We need the handle of a handheld temperature probe, 2,000 a year. At its nose, the datum, it takes a steel bush: a 16 mm flange outside, and behind it a 20 mm shank of 11.9 mm with a knurl whose crests reach 12.4 mm over the first 15 mm. A 5 mm tube runs inside to 50 mm from the nose, and a 4 mm lead leaves at the rear through a rubber grommet made for a 7 mm hole in a 3 mm wall, with a barb 8.2 mm across. The handle goes on last, pushed straight from behind over the finished wiring. The user pushes forward with up to 150 N, and a 20 N knock on the tip, 225 mm ahead of the nose, also has to be held. It may reach 100 °C, should weigh under 25 g and be at most 150 mm long. A 10 mm wide label needs a plain round seat.

Nylon (PA6) bears 100 °C and keeps the handle to about 19 g. It is turned from black rod, 19 mm across and 100 mm long.

One 12 mm bore runs 97 mm deep, about eight diameters. It clears the tube and the grommet's barb, and the knurl's crests bite 0.2 mm into it all round. The 3 mm left at the rear, with a 7 mm hole, is the grommet's wall.

A 1.5 mm chamfer brings the nose down to 16 mm, flush with the flange. Outside the 0.5 mm mouth chamfer that leaves 68 mm² of bearing, so 150 N gives 2.2 MPa. The 20 N knock puts about 6 MPa on the bore's ends.

Behind an 8.5 mm collar the outside dips to a waist of about 16 mm, which gives the finger a shoulder to push on. The wall there is still 2 mm, and the shank backs it. From 17.5 mm on, the outside is a plain cylinder for the label.

The part in FreeCAD (millimetres):

```python
"""Handle."""

import FreeCAD as App
import Part
from FreeCAD import Vector

HANDLE_D, HANDLE_L, COLLAR_L, WAIST_D, WAIST_X, WAIST_R, GRIP_X = 19, 100, 8.5, 16, 10, 0.8, 17.5
NOSE_CHAMFER, REAR_CHAMFER = 1.5, 2
HANDLE_BORE, MOUTH_CHAMFER, REAR_WALL, REAR_HOLE = 12, 0.5, 3, 7
WALL_X = HANDLE_L - REAR_WALL

r, waist = HANDLE_D / 2, (WAIST_X, WAIST_D / 2)
bore_r, hole_r = HANDLE_BORE / 2, REAR_HOLE / 2
profile = [
    (WALL_X, hole_r),
    (HANDLE_L, hole_r),
    (HANDLE_L, r - REAR_CHAMFER),
    (HANDLE_L - REAR_CHAMFER, r),
    (GRIP_X, r),
    waist,
    (COLLAR_L, r),
    (NOSE_CHAMFER, r),
    (0, r - NOSE_CHAMFER),
    (0, bore_r + MOUTH_CHAMFER),
    (MOUTH_CHAMFER, bore_r),
    (WALL_X, bore_r),
]
wire = Part.makePolygon([Vector(x, y, 0) for x, y in profile + profile[:1]])
handle = Part.Face(wire).revolve(Vector(0, 0, 0), Vector(1, 0, 0), 360)

waist_edges = [
    e for e in handle.Edges
    if isinstance(e.Curve, Part.Circle) and abs(e.Curve.Center.x - WAIST_X) < 1e-6
]
handle = handle.makeFillet(WAIST_R, waist_edges)

result = handle
Part.show(result)
```
